This pad takes the last knock when an air cylinder's piston meets the end cap. Heights run from the piston's end face.

- Piston face: oval, 49.4 x 26.4 mm, arc centres 23 mm apart. A 20 mm sleeve stands in its middle, with a groove 18.6 mm across and 2 mm wide at its root.
- Two blind holes in the face, 6 mm wide and 3 mm deep, at ±15.25 mm on the long axis.
- The stop face must lie at 2 mm. It may give less than 1 mm.
- Cap face: a 23 mm opening in the middle, an air channel 8 mm wide and 49 mm long, and a 2.5 mm air hole at 15.25 mm on one side that must stay open.
- Landing: 0.7 J with 754 N behind it.
- Fitted by hand, no glue; -20 to 80 °C.
- 4,000 a year.

The pad has to spring over a sleeve, hold without glue and absorb blows, so I mould it in polyurethane of 90 Shore A. Its 18.6 mm hole snaps into the groove at the sleeve's root, and two pegs, 0.2 mm oversize, hold the ends in the blind holes. The pegs are 2.5 mm long and do not touch bottom.

The outline is 47 x 24 mm. Its ends stop 1 mm short of the cap's air channel at each side, so air can still get in when the pad has landed. A 3 mm hole through each peg keeps the cap's air hole clear. Having it in both pegs lets the pad go on either way round.

About 400 mm² meets the cap. I expect 0.5 mm of squeeze at 4.4 kN: half their product is 1.1 J, the 0.7 J of the blow plus 0.38 J from the air behind it. This stays within the 1 mm allowed and is to be tested.

The part in OpenSCAD (millimetres):

```openscad
// Buffer. A pad on the piston's face, sprung over the sleeve; its two hollow pegs hold its ends and leave the bypass open.

$fn = 96;

BORE_W = 51;  // oval with the area of a 40 circle, drawn to +0.1/0 and Ra 0.4
BORE_H = 28;
OVAL_SPAN = BORE_W - BORE_H;  // between the oval's two arc centres
LEAD = 0.5;
CUSHION_GROOVE_D = 26;
BYPASS_D = 2.5;
BYPASS_WALL = 1;
BYPASS_X = -(CUSHION_GROOVE_D + BYPASS_D) / 2 - BYPASS_WALL;
BUFFER_R = 12;
BUFFER_T = 2;
BUFFER_SEAT_D = 18.6;
PEG_D = 6;
PEG_L = 2.5;
PEG_VENT_D = 3;
PEG_SQUEEZE = 0.2;
PEG_SPOTS = [for (u = [1, -1]) [u * BYPASS_X, 0]];
eps = 0.01;

module pad() {
    linear_extrude(BUFFER_T)
        difference() {
            hull()
                for (u = [1, -1])
                    translate([u * OVAL_SPAN / 2, 0])
                        circle(BUFFER_R);
            circle(d = BUFFER_SEAT_D);
        }
}

// Hangs below z = 0, with a lead chamfer at its tip
module peg() {
    r = (PEG_D + PEG_SQUEEZE) / 2;
    rotate_extrude()
        polygon([
            [0, -PEG_L],
            [r - LEAD, -PEG_L],
            [r, -PEG_L + LEAD],
            [r, eps],
            [0, eps]
        ]);
}

module buffer() {
    difference() {
        union() {
            pad();
            for (p = PEG_SPOTS)
                translate(p)
                    peg();
        }
        for (p = PEG_SPOTS)
            translate([p[0], p[1], -PEG_L - eps])
                cylinder(d = PEG_VENT_D, h = PEG_L + BUFFER_T + 2 * eps);
    }
}

buffer();
```
